In a robot's lower arm this ring keeps a roller bearing of 300 mm outside in its bore and carries the lip seal in front of it, 250 × 280 × 15 mm. It lies in a round recess, Ø364.16 and 15 mm deep, whose floor has eight M8 threads on Ø336; measured from that floor, a hub flange turning with the crank passes at about 18 mm, so nothing may reach it. The bearing floats and gives almost no thrust, but the seal must run true to the shaft in dust and splashes; 150 are needed a year, and the shop's lathe takes nothing much over 250 mm.

With hardly any thrust to hold, mild steel is enough. The ring is too large for the lathe, so it is laser-cut from 15 mm S235 plate with 2 mm left on each edge, and the two edges that matter are then milled.

The rim is milled to Ø364, which centres the ring in its recess with 0.16 mm of play. The bore is milled to Ø280 and takes the seal. As both are true to each other, the seal runs true to the shaft.

The thickness equals both the recess's depth and the seal's width, so everything ends flush. The bore is 20 mm smaller than the bearing, which leaves a 10 mm lip all round to hold its outer ring.

Only 3 mm separate the ring's face from the turning flange. Ordinary screw heads would strike it, so the eight M8 screws are countersunk. A lead-in chamfer in the bore helps the seal start square.

CAD program (CadQuery, mm):

```python
"""Bearing ring."""

import cadquery as cq

LEAD = 1  # lead-in chamfers

HUB_SEAL = (250, 280, 15)
BEARING_RING = (HUB_SEAL[1], 364, HUB_SEAL[2])  # it holds the outer ring and the outer seal

# M8 countersunk screws, ISO 10642
SCREW_SIZE = 8
SCREW_COUNT = 8
SCREW_RADIUS = 168  # of the bolt circle
CLEARANCE = 9
SINK = 2.24 * SCREW_SIZE

bore, rim, thick = BEARING_RING

result = (
    cq.Workplane("XY")
    .circle(rim / 2)
    .circle(bore / 2)
    .extrude(thick)
    .faces(">Z")
    .edges()
    .chamfer(LEAD)
    # screw holes, countersunk from the top
    .faces(">Z")
    .workplane(origin=(0, 0, thick))
    .polarArray(SCREW_RADIUS, 0, 360, SCREW_COUNT)
    .cskHole(CLEARANCE, SINK, 90)
)
```
